The operator steers a manipulator's gripper by a steel rod of 22 mm diameter, which must stand straight out from the edge of a 15 mm body plate and come off again if it is bent. The holder for the rod may lap the plate's outer face by up to 47 mm before it meets a pivot cap, and the inner face by up to 43 mm before it meets the hub of a jaw, and must take a 200 N push in any direction at a hand grip 580 mm outside the plate's edge. It works in heat and dust, and 25 are needed a year.

A push of 200 N at 580 mm bends the holder with 116 N m at the plate's edge. A butt weld on a 15 mm edge would be poor in one direction, so the holder is slotted and straddles the plate. The slot is 15.3 mm wide and 25 mm deep, which gives weld on both faces and stays clear of the cap and the hub. The 40 mm round keeps the stress beside the slot under 50 MPa.

The other end has a 22.25 mm bore, 60 mm deep, so the rod slides in easily and is held over nearly three diameters. A 5 mm cross hole halfway down takes a spring pin, which is driven out to change the rod. Solid steel remains between bore and slot.

The body is 130 mm long. It is turned from S355 bar, which welds to the plate without preheating, then slotted and cross-drilled.

CAD program (build123d, mm):

```python
"""Handle socket, standing on its slotted end; the plate's edge meets the slot's floor at z = 25."""

from build123d import *

WELD_PLAY = 0.3
X = Vector(1, 0, 0)
Z = Vector(0, 0, 1)
STANDING = (Align.CENTER, Align.CENTER, Align.MIN)
BODY_T = 15
HANDLE_D = 22
SOCKET_L = 130
SOCKET_LAP = 25
SOCKET_DEPTH = 60
HANDLE_PIN_D, HANDLE_PIN_IN = 5, 30  # from each end of the rod


def outline(points, plane=Plane.XY):
    """A closed outline; a third number rounds that corner."""
    with BuildSketch(plane) as sketch:
        with BuildLine():
            Polyline([p[:2] for p in points], close=True)
        make_face()
        for x, y, radius in (p for p in points if len(p) == 3):
            fillet(sketch.vertices().sort_by_distance((x, y, 0))[0], radius)
    return sketch.sketch


def turn(points):
    """Revolves a half section, given as (radius, z), about Z."""
    revolve(outline(points, Plane.XZ), Axis.Z)


def drill(places, along, d, depth, blind=False):
    """Holes from these places; a blind one ends in the drill's point."""
    tools = [Solid.make_cylinder(d / 2, depth, Plane(p, z_dir=along)) for p in places]
    if blind:
        tools += [Solid.make_cone(d / 2, 0, 0.3 * d, Plane(Vector(p) + along * depth, z_dir=along)) for p in places]
    add(tools, mode=Mode.SUBTRACT)


with BuildPart() as piece:
    turn([(0, 0), (20, 0), (20, SOCKET_L - 2), (18, SOCKET_L), (0, SOCKET_L)])
    drill([(0, 0, SOCKET_L)], -Z, HANDLE_D + 0.25, SOCKET_DEPTH, blind=True)
    Box(40, BODY_T + WELD_PLAY, SOCKET_LAP, align=STANDING, mode=Mode.SUBTRACT)
    drill([(-20, 0, SOCKET_L - SOCKET_DEPTH + HANDLE_PIN_IN)], X, HANDLE_PIN_D, 40)

result = piece.part
```
